Design the door that carries a panel meter on an indoor switchboard, 1000 a year. Take the hinge axis at the right, at mid-height of the opening, as datum. The opening is 381 mm high and runs from 551 mm left of the axis to 10.7 mm right of it. The door's face lies flush with its neighbours, the axis is 8.7 mm behind that face, and behind the door's edges the fixed frame stands at least 19 mm back from it. Hinge pins of 5 mm, welded into the door's upper and lower edges, turn in 5.3 mm holes in the frame; the lower one carries the door 0.6 mm above the opening's lower edge. Two M6 screws close the door, 538.6 mm left and 133.4 mm above and below; each runs through a 20 mm long sleeve, welded behind the door, that stops it on the frame. The meter's middle is 271.9 mm left at mid-height; it needs a 154 x 230 mm opening and four 5 mm holes at ±89 and ±127 mm. The door must swing at least 90°.

The door is a shallow pan of 1.5 mm steel, laser-cut, folded on all four sides and powder coated. A flat sheet would flex round the meter's large opening; the folds stiffen its edges and also give the hinge pins something to sit in.

It is 557.8 mm wide and 379 mm high, which leaves 2 mm of the opening's height as seam. The flanges are 14.5 mm deep, so with the door shut they stay at least 4.5 mm clear of the frame behind. As it opens, though, the right flange's rear edge swings 9.5 mm from the axis, and the frame stands only 10.3 mm behind the axis, which leaves 0.8 mm. Flanges only 1 mm deeper would leave 0.2 mm there; the hinge's play of 0.15 mm and the folding tolerance would use up that gap, and the door could scrape. The 5 mm pin holes lie in the top and bottom flanges, 8.7 mm behind the face and 7.5 mm from the door's right edge. With the axis so close to edge and face, the hinge stays hidden and the corner swings through a small arc.

The meter's opening has 3 mm corners. The closing screws get 7 mm holes, to allow for the hinge's play.

The part in FreeCAD (millimetres):

```python
"""Instrument door.

The origin is the middle of the door's face, 271.4 mm left of the hinge axis and 0.4 mm below
the opening's mid-height; x points right, y up and z toward the operator. The cabinet's x and z,
in which the holes are given, count from its middle and up from the floor.
"""

import FreeCAD as App
import Part
from FreeCAD import Vector

PITCH = 38.1
SKIN_T = 1.5  # 16 gauge
CLEAR = 7
METER_ROW = (46, 10)
COVER_W, SEAM = 863.6, 2
DOOR_DROP = 0.4
DOOR_DEPTH = 14.5  # the right flange's rear edge clears the frame by 0.8 as the door opens
HINGE_X, HINGE_Y, HINGE_D = COVER_W / 2 - 7.5, 8.7, 5
METER_SEAM_X = -127
METER_DOOR_SCREWS = [(-3 * PITCH, 47.5 * PITCH), (-3 * PITCH, 54.5 * PITCH)]
METER_Z = 51 * PITCH
MONITOR_X = 4 * PITCH
MONITOR_SCREWS = [(x, y) for x in (-89, 89) for y in (-127, 127)]

XY = App.Placement()
XZ = App.Placement(Vector(0, 0, 0), App.Rotation(Vector(1, 0, 0), 90))


def rounded_block(width, length, height, r):
    """A block hanging from z = 0, with its two upper edges along y rounded."""
    block = Part.makeBox(width, length, height, Vector(-width / 2, -length / 2, -height))
    edges = [e for e in block.Edges
             if e.CenterOfMass.z > -0.001 and abs(e.CenterOfMass.x) > width / 2 - 0.001]
    return block.makeFillet(r, edges)


def channel(width, length, leg, t):
    """A channel along y, its back on z = 0 and its legs hanging."""
    inside = rounded_block(width - 2 * t, length, leg - t, t)
    return rounded_block(width, length, leg, 2 * t).cut(inside.translated(Vector(0, 0, -t)))


def fold_pan(width, height, depth, t):
    """A pan with its face on z = 0, flanged backward along top and bottom and at both sides."""
    pan = channel(height, width - 4 * t, depth, t).rotated(Vector(0, 0, 0), Vector(0, 0, 1), 90)
    return pan.fuse(channel(width, height - 4 * t, depth, t)).removeSplitter()


def holes(points, d, depth, plane=XY):
    """Cutters for holes square to a plane, to that depth on both sides of it."""
    return [Part.makeCylinder(d / 2, 2 * depth, Vector(x, y, -depth)).transformed(plane.toMatrix())
            for x, y in points]


def row_z(row):
    return (row[0] + row[1] / 2) * PITCH


def leaf(side, seam_x):
    """Middle and width of a door or cover between a post and an upright seam."""
    outer, inner = side * COVER_W / 2, seam_x + side * SEAM / 2
    return (outer + inner) / 2, abs(outer - inner)


def door_face(side, seam_x, row):
    """The plane of a door's face, which counts in the cabinet's x and z."""
    return App.Placement(Vector(-leaf(side, seam_x)[0], DOOR_DROP - row_z(row), 0), App.Rotation())


def fold_door(side, seam_x, row):
    """A door's pan with its pin holes, and the plane of its face."""
    x, width = leaf(side, seam_x)
    pan = fold_pan(width, row[1] * PITCH - SEAM, DOOR_DEPTH, SKIN_T)
    pan = pan.cut(holes([(side * HINGE_X - x, -HINGE_Y)], HINGE_D, row[1] * PITCH, XZ))
    return pan, door_face(side, seam_x, row)


door, face = fold_door(1, METER_SEAM_X, METER_ROW)
cutters = holes(METER_DOOR_SCREWS, CLEAR, SKIN_T, face)

# cut-out for the monitor
cutout = Part.makeBox(154, 230, 2 * SKIN_T, Vector(MONITOR_X - 77, METER_Z - 115, -SKIN_T))
cutout = cutout.makeFillet(3, [e for e in cutout.Edges if abs(e.CenterOfMass.z) < 0.001])
cutters.append(cutout.transformed(face.toMatrix()))
cutters += holes([(MONITOR_X + x, METER_Z + y) for x, y in MONITOR_SCREWS], 5, SKIN_T, face)

result = door.cut(cutters).removeSplitter()
Part.show(result)
```
